In a thermal cycler's lid, a lead screw drives a carrier plate up and down; two guides, 3,000 a year, keep the plate from turning and end its downward travel. Each hangs from a 2.5 mm steel frame, in an M3 thread with a 4.2 mm countersink, 47.5 mm to either side of the screw's axis, and passes through a 5.7 mm hole in the 2 mm thick carrier, whose underside moves between 3 and 13.5 mm below the frame. In normal use the carrier's torque is 0.42 N m at most, and at the lower stop the pair takes 250 N; a heated platen, with its edge 42 mm from the axis, rises past the guides' lower ends.

One shoulder screw does both jobs: its shank guides the carrier and its head stops it. The shank is 5 mm across, which leaves 0.7 mm of play in the hole, and 13.5 mm long, so the head meets the carrier exactly at the end of its travel.

The 8 mm head overlaps the hole by about 1.1 mm all round and still clears the rising platen by 1.5 mm.

The M3 thread is the weakest section. At the stop it carries 125 N on 4.5 mm², or 28 MPa. The torque adds 420 / 95 = 4.4 N at 12.5 mm below the frame, which bends the thread's core to about 41 MPa. Both are low for steel.

Cold heading forms shank, head and hex socket from wire, and the thread is rolled. It cannot form an undercut below the shoulder, but none is needed: the frame's countersink takes the plain neck there. Zinc plating protects the steel.

The model, in FreeCAD:

```python
"""Carrier guide, drawn head up; in the lid it hangs head down, so z counts downward from the frame's underside."""

import math

import FreeCAD as App
import Part
from FreeCAD import Vector

SHEET = 2
PLATEN_T = 4
POST_D = 5
SPRING_L = 10
GUIDE_L = 13.5


def turned(points):
    """A half section (r, z), revolved."""
    wire = Part.makePolygon([Vector(r, 0, z) for r, z in points + points[:1]])
    return Part.Face(wire).revolve(Vector(0, 0, 0), Vector(0, 0, 1), 360)


PLATEN_POST = dict(thread=3, pitch=0.5, thread_l=PLATEN_T - 0.3, d=POST_D, shoulder=SPRING_L + SHEET, head=8, head_h=2.5, key=3)
CARRIER_GUIDE = {**PLATEN_POST, "shoulder": GUIDE_L}
SOCKET_DEPTH = 2


def shoulder_screw(thread, pitch, thread_l, d, shoulder, head, head_h, key):
    """The shoulder's seat lies at z = 0."""
    screw = turned([(0, -thread_l), (thread / 2 - pitch * 0.7, -thread_l), (thread / 2, pitch * 0.7 - thread_l), (thread / 2, 0), (d / 2, 0), (d / 2, shoulder),
                    (head / 2, shoulder), (head / 2, shoulder + head_h), (0, shoulder + head_h)])
    top = shoulder + head_h
    r = key / 2 / math.cos(math.pi / 6)
    corners = [Vector(r * math.cos(i * math.pi / 3), r * math.sin(i * math.pi / 3), top) for i in range(6)]
    hexagon = Part.Face(Part.makePolygon(corners + corners[:1]))
    return screw.cut(hexagon.extrude(Vector(0, 0, -SOCKET_DEPTH)))


result = shoulder_screw(**CARRIER_GUIDE)
Part.show(result)
```
